A jet of abrasive slurry, estimated at 50 l/min from a Ø10 nozzle, fires straight down at the laminate floor of a blasting cabinet's sump to keep the grit stirred, and the floor needs a lining that takes this all shift. Seen from the pump's axis, the floor is a half circle of 140 mm radius to the rear and a strip 280 mm wide that reaches 260 mm forward; the nozzle's mouth is 104 mm to the left, 8 mm forward and 44 mm above the floor. A drain of 25 mm bore passes the left wall 45 mm forward of the axis and 24 mm up, its Ø44 flange stands 6.6 mm into the sump, and as little slurry as possible should stay behind when it is opened; yearly need, 200.

The jet leaves at 833 cm³/s / 0.785 cm² = 10.6 m/s and would cut into bare laminate. Natural rubber gives under the grains and springs back, so the floor gets a mat of it, 10 mm thick, cut from sheet and bonded down.

The mat covers nearly the whole floor and not just the spot under the jet, because it also lifts the floor toward the drain. It keeps 1 mm from the walls at the sides and the rear. The drain's lower lip is 11.5 mm above the laminate but only 1.5 mm above the mat, so far less slurry stays behind.

The drain's flange reaches below the mat's surface. A notch 56 mm long and 9 mm deep in the left edge clears it by about 3 mm, and ends 29 mm from the jet's axis.

CAD program (CadQuery, mm):

```python
"""Wear mat. About the pump's axis."""

import cadquery as cq

SUMP_FRONT, WELL_R = 745, 140
WEAR_MAT_T, WEAR_MAT_NOTCH = 10, (20, 56, 5)  # takes the stirring jet, and brings the floor up to the slurry drain
PUMP_Y = 1005
DRAINS = [(960, 204), (960, 300)]  # (y, z) in the well's left wall: slurry, water

r = WELL_R - 1
front = SUMP_FRONT - PUMP_Y
notch_l, notch_w, notch_r = WEAR_MAT_NOTCH

notch = (
    cq.Workplane("XY")
    .box(notch_l, notch_w, WEAR_MAT_T, centered=(True, True, False))
    .edges("|Z")
    .fillet(notch_r)
    .translate((-WELL_R, DRAINS[0][0] - PUMP_Y, 0))
)

mat = (
    cq.Workplane("XY")
    .moveTo(-r, 0)
    .lineTo(-r, front)
    .lineTo(r, front)
    .lineTo(r, 0)
    .threePointArc((0, r), (-r, 0))
    .close()
    .extrude(WEAR_MAT_T)
    .cut(notch)
)

result = mat
```
